A control box and a vacuum valve ride on the side of a robot's forearm and need a common mount. Coordinates lie in the mounting plane, x toward the rear and y up.

- The forearm offers three M8 threads, at (60, 40), (140, 40) and (100, 88). Behind the rest of the mount lie the forearm's wall, about 12 mm away at the nearest, and a motor about 20 mm away.
- The box covers 200 × 180 mm round (262, 116), weighs 1.4 kg and is held by M6 screws at 80 mm to each side and 70 mm above and below its middle.
- The valve weighs 0.9 kg. Its M6 screws are at (83, 136) and (83, 180). A 20 mm hose connection points inward at (110, 178).
- A cable clip needs an M6 screw at (19, 145).
- Swinging adds up to 2 g, and there is dust and oil mist.
- Fitters reach round the edges by hand.
- Build rate: 300 a year.

Everything lies in one plane, so a flat plate is enough. I cut it by laser from S235 and zinc-plate it against the damp and oil.

The thickness comes from the threads. At 6 mm, an M6 screw engages over its full diameter, and the units can be removed from outside without nuts in the gap behind. Strength is no issue. The box hangs 122 mm beyond the nearest screws, so 2 g gives 27 N × 122 mm = 3.3 N m. The 1.8 kg of plate beyond those screws adds 35 N × 108 mm = 3.8 N m. Together that is about 7 MPa across the 178 mm high plate.

Three 9 mm holes take the M8 screws. A 24 mm hole lets the valve's hose connection through with 2 mm all round. The outline runs from x = 0 to 355 and y = 22 to 200, with the two front corners cut away where nothing is mounted. Corners are rounded 10 mm and both edges broken 0.5 mm for the fitters' hands.

The model, in FreeCAD:

```python
"""Side plate."""

import math
import FreeCAD as App
import Part
from FreeCAD import Vector

CLEAR = {3: 3.4, 4: 4.5, 5: 5.5, 6: 6.6, 8: 9, 10: 11, 12: 13.5, 16: 17.5, 20: 22}  # ISO 273 medium
EDGE_BREAK = 0.5  # on cut edges that a hand meets


def grid(xs, ys):
    return [(x, y) for x in xs for y in ys]


def both(size):
    return -size, size


def moved(points, x, y, turn=0):
    place = App.Placement(Vector(x, y, 0), App.Rotation(Vector(0, 0, 1), turn))
    return [tuple(place.multVec(Vector(*p, 0)))[:2] for p in points]


CLIP_EAR = 10
CONDUIT_CLIP = 28
SIDE_T = 6
SIDE_SCREWS = [(60, 40), (140, 40), (100, 88)]
SIDE_PLATE = [(0, 100, 10), (45, 22, 10), (355, 22, 10), (355, 200, 10), (60, 200, 10), (0, 150, 10)]
BOX_AT = (262, 116)
BOX_SCREWS = grid(both(80), both(70))
VALVE_AT = (105, 158)
VALVE_SCREWS = [(-22, 22), (-22, -22)]
CONDUIT_CLIP_SEAT, VALVE_INLET = (8, 124, 62), (5, 20)  # seat: x, y, turn


def outline(points):
    """A face through corners (x, y, radius)."""
    corners, edges = [], []
    for before, corner, after in zip([points[-1], *points], points, [*points[1:], points[0]]):
        p = Vector(*corner[:2], 0)
        radius = corner[2]
        a = (Vector(*before[:2], 0) - p).normalize()
        b = (Vector(*after[:2], 0) - p).normalize()
        half = a.getAngle(b) / 2
        leg = radius / math.tan(half)
        corners.append((p + a * leg, p + (a + b).normalize() * (radius / math.sin(half) - radius), p + b * leg))
    for (start, middle, end), following in zip(corners, [*corners[1:], corners[0]]):
        edges.append(Part.Arc(start, middle, end).toShape())
        edges.append(Part.LineSegment(end, following[0]).toShape())
    return Part.Face(Part.Wire(edges))


def drill(part, points, d):
    """Through holes; threads stand at the major diameter."""
    return part.cut([Part.makeCylinder(d / 2, SIDE_T + 2, Vector(x, y, -1)) for x, y in points])


def break_edges(part):
    """Chamfers the outline of a plate's underside and top."""
    edges = [e for e in part.Edges if abs(e.CenterOfMass.z - SIDE_T / 2) > SIDE_T / 4]
    return part.makeChamfer(EDGE_BREAK, edges)


plate = outline(SIDE_PLATE).extrude(Vector(0, 0, SIDE_T))
plate = break_edges(plate)
plate = drill(plate, SIDE_SCREWS, CLEAR[8])
plate = drill(plate, moved([VALVE_INLET], *VALVE_AT), 24)
plate = drill(plate, moved(BOX_SCREWS, *BOX_AT), 6)
plate = drill(plate, moved(VALVE_SCREWS, *VALVE_AT), 6)
plate = drill(plate, moved([(CONDUIT_CLIP / 2 + CLIP_EAR, 0)], *CONDUIT_CLIP_SEAT), 6)

result = plate
Part.show(result)
```
